A hold-down foot rides on the front end of a moving rail, and an air cylinder above the rail drives it. This part ties the piston rod to the rail. Datum: the rail's last M4 hole, on its top face.

- Rail: 9 mm wide, M4 holes every 20 mm forward of the datum.
- Rod: parallel to the rail, 19 mm above its top. Its M4 thread runs from 1 mm ahead of the datum to 14 mm behind it. It may lie a few tenths of a millimetre off line and must not be forced.
- Force: 30 N along the rod, either way.
- With the foot out, a fibre sensor looks sideways at a point 74 mm ahead of the datum and 6 mm above the rail. Its tip is 9 mm left of the rail's centre, seen from the front, and it needs a target about 2 mm away. A second sensor, 44.3 mm farther back, looks for the same target once the foot has been pushed in that far.
- The cylinder's underside is 13 mm above the rail.
- The rail travels 55 mm back from the foot-out position. The cylinder hangs in a fixed lug, whose front face is 14 mm ahead of where the datum stands with the foot out. At 7 mm left of the rail's centre the lug reaches down to 6 mm above the rail.
- 20 a year.

Strap, upright and sensor target fold out of one blank of 2 mm 304, with two bends. Laser cutting and folding suit 20 a year.

The strap is 14 mm wide and lies on the rail under two M4 screws, 40 mm apart. Behind the last screw it turns up to meet the rod. The rod's 30 N acts 18 mm above the middle of the strap's sheet, so the bend carries 30 × 18 / (14 × 2²/6) = 58 MPa, well below the steel's yield.

The rod's hole is 5.6 mm for a 4 mm rod. The rod finds its own line within 0.8 mm, then a nut and washer on each side lock it there.

At the front, an 8 mm wide flag folds up at the strap's left edge. Its outer face is 7 mm from the centre, 2 mm from the sensor's tip. It rises 10 mm above the rail and so passes 3 mm below the cylinder. It would not pass under the cylinder's lug: with the rail fully back, it stops 74 - 4 - 55 - 14 = 1 mm ahead of it. A notch beside it lets it fold cleanly.

The model, in FreeCAD:

```python
"""Yoke. Z is up and the front is toward -Y; the datum, the rail's last hole on its top face, lies at (0, -81, 17)."""

import math

import FreeCAD as App
import Part
from FreeCAD import Vector

CLEAR = {3: 3.4, 4: 4.5, 5: 5.5, 6: 6.6}
SHEET, BEND_R = 2, 2
BED_T = 5
DECK = BED_T + SHEET
NOSE_Z = 36
SENSOR_Y = -155
RAIL_Y = -246
RAIL_PITCH = 20
RAIL_END = 5
GUIDE_H = 10
RAIL_TOP = DECK + GUIDE_H
RAIL_HOLES = [RAIL_Y + RAIL_END + k * RAIL_PITCH for k in range(9)]
YOKE_Y, YOKE_W, YOKE_TOP, STRAP_W, FLAG_L, FLAG_TOP = -72, 24, 46, 14, 8, 27
YOKE_SCREWS = (RAIL_HOLES[6], RAIL_HOLES[8])
ROD_D = 4
ROD_FLOAT = 0.8


def polygon_face(points):
    """A flat face with straight sides through the points."""
    return Part.Face(Part.makePolygon(points + points[:1]))


def round_top(plate, top, radius):
    """Rounds the two upper corners of an upright plate of the sheet."""
    corners = [e for e in plate.Edges if abs(e.CenterOfMass.z - top) < 0.01 and abs(e.Length - SHEET) < 0.01]
    return plate.makeFillet(radius, corners)


def bend_section(centre, quadrant):
    """A square bend of the sheet about centre; quadrant is the pair of directions between which it lies."""
    u, v = quadrant
    middle = (u + v) * math.sqrt(0.5)
    inner, outer = BEND_R, BEND_R + SHEET
    return Part.Face(Part.Wire([
        Part.Arc(centre + u * outer, centre + middle * outer, centre + v * outer).toShape(),
        Part.LineSegment(centre + v * outer, centre + v * inner).toShape(),
        Part.Arc(centre + v * inner, centre + middle * inner, centre + u * inner).toShape(),
        Part.LineSegment(centre + u * inner, centre + u * outer).toShape(),
    ]))


def strap_outline():
    """The yoke's strap on the rail, in x and y, with the relief beside its flag."""
    side, front, back, root = STRAP_W / 2, SENSOR_Y - FLAG_L / 2, SENSOR_Y + FLAG_L / 2, SHEET + BEND_R - STRAP_W / 2
    points = [(root, front), (side, front), (side, YOKE_Y - BEND_R), (-side, YOKE_Y - BEND_R), (-side, back + 2.5), (root + 1, back + 2.5), (root + 1, back), (root, back)]
    return polygon_face([Vector(x, y, RAIL_TOP) for x, y in points])


def yoke_outline():
    """Its upright for the piston rod, in x and z."""
    foot = RAIL_TOP + SHEET + BEND_R
    side = [(STRAP_W / 2, foot), (STRAP_W / 2, foot + 2), (YOKE_W / 2, foot + 5), (YOKE_W / 2, YOKE_TOP)]
    points = side + [(-x, z) for x, z in reversed(side)]
    return polygon_face([Vector(x, YOKE_Y, z) for x, z in points])


foot = RAIL_TOP + SHEET + BEND_R

strap = strap_outline().extrude(Vector(0, 0, SHEET))
for y in YOKE_SCREWS:
    strap = strap.cut(Part.makeCylinder(CLEAR[4] / 2, SHEET + 2, Vector(0, y, RAIL_TOP - 1)))

yoke_bend = bend_section(
    Vector(-STRAP_W / 2, YOKE_Y - BEND_R, foot), (Vector(0, 1, 0), Vector(0, 0, -1))
).extrude(Vector(STRAP_W, 0, 0))
flag_bend = bend_section(
    Vector(SHEET + BEND_R - STRAP_W / 2, SENSOR_Y - FLAG_L / 2, foot), (Vector(-1, 0, 0), Vector(0, 0, -1))
).extrude(Vector(0, FLAG_L, 0))

upright = round_top(yoke_outline().extrude(Vector(0, SHEET, 0)), YOKE_TOP, 2)
upright = upright.cut(Part.makeCylinder(ROD_D / 2 + ROD_FLOAT, SHEET + 2, Vector(0, YOKE_Y - 1, NOSE_Z), Vector(0, 1, 0)))

# The tab that the sensors see
flag = Part.makeBox(SHEET, FLAG_L, FLAG_TOP - foot, Vector(-STRAP_W / 2, SENSOR_Y - FLAG_L / 2, foot))
flag = round_top(flag, FLAG_TOP, 1)

result = strap.multiFuse([yoke_bend, flag_bend, upright, flag]).removeSplitter()
Part.show(result)
```
